The cutting deck of a rotary mower has a 3 mm steel top whose front edge is an arc of 607 mm radius, reaching 42.4 degrees to each side of the middle. Under this edge we need a wall that stops stones and carries a rubber skirt.

The skirt is 5 mm thick and lies round the outside at the same 607 mm radius. It is held by fifteen M6 screws, 5.7 degrees apart and centred on the middle, 18 mm below the deck's upper face.

The blades cut in a plane 83 mm below that upper face, at up to 96 m/s, and standing grass has to reach them from the front. The deck's sides begin where the arc ends, with their inner faces 412 mm from the middle. Expect wet clippings, stones and knocks from stumps at walking pace. One per machine, 300 machines a year.

Height is the real choice here. A deep wall stops more stones but lays the grass flat before the blades reach it. I make it 45 mm. Hung under the 3 mm top, it ends 35 mm above the cutting plane, and the rubber below gives way to the grass.

It is a strip of 3 mm S355, as thick as the deck it is welded to, so both take the same heat. The outer radius is 607 mm, flush with the deck's edge, so the skirt lies flat across the joint. The arc spans 85 degrees: at each end it leaves a gap of 2 to 4 mm to the deck's side, and weld closes it. An arc of 84 degrees would be too short: its gaps of 6 to 8 mm are too wide to close with weld in 3 mm sheet and open to stones.

The strip is laser cut flat, about 900 mm long, with its fifteen 6.6 mm holes, and then rolled. The holes lie 15 mm below its top edge, which matches the skirt's row.

The part in CadQuery (millimetres):

```python
"""Deck wall.

The origin is the arc's centre, at the height of the wall's top edge: z = 0 is 3 mm below the deck's upper face. The front points to -Y.
"""

import math
import cadquery as cq

CLEAR = {3: 3.4, 4: 4.5, 5: 5.5, 6: 6.6, 8: 9, 10: 11, 12: 13, 16: 17}  # clearance holes
DECK_T = 3
DECK_ARC_R = 607
DECK_ARC = 85  # leaves 2 to 4 to the deck's side at each end, which weld closes
DECK_WALL_H = 45
SKIRT_BOLT_DROP = 18
SKIRT_BOLTS = 15
SKIRT_STEP = 5.7


def sin(degrees):
    return math.sin(math.radians(degrees))


def cos(degrees):
    return math.cos(math.radians(degrees))


SKIRT_ANGLES = [(k - (SKIRT_BOLTS - 1) / 2) * SKIRT_STEP for k in range(SKIRT_BOLTS)]
radius = DECK_ARC_R - DECK_T
thickness = DECK_T
height = DECK_WALL_H
bolt_drop = SKIRT_BOLT_DROP - DECK_T

outer = radius + thickness
end_x, end_y = sin(DECK_ARC / 2), -cos(DECK_ARC / 2)

strip = (
    cq.Workplane("XY")
    .moveTo(-radius * end_x, radius * end_y)
    .threePointArc((0, -radius), (radius * end_x, radius * end_y))
    .lineTo(outer * end_x, outer * end_y)
    .threePointArc((0, -outer), (-outer * end_x, outer * end_y))
    .close()
    .extrude(-height)
)
for angle in SKIRT_ANGLES:
    plane = cq.Plane(
        origin=(radius * sin(angle), -radius * cos(angle), -bolt_drop),
        xDir=(0, 0, 1),
        normal=(sin(angle), -cos(angle), 0),
    )
    strip = strip.cut(cq.Workplane(plane).circle(CLEAR[6] / 2).extrude(2 * thickness, both=True))

result = strip
```
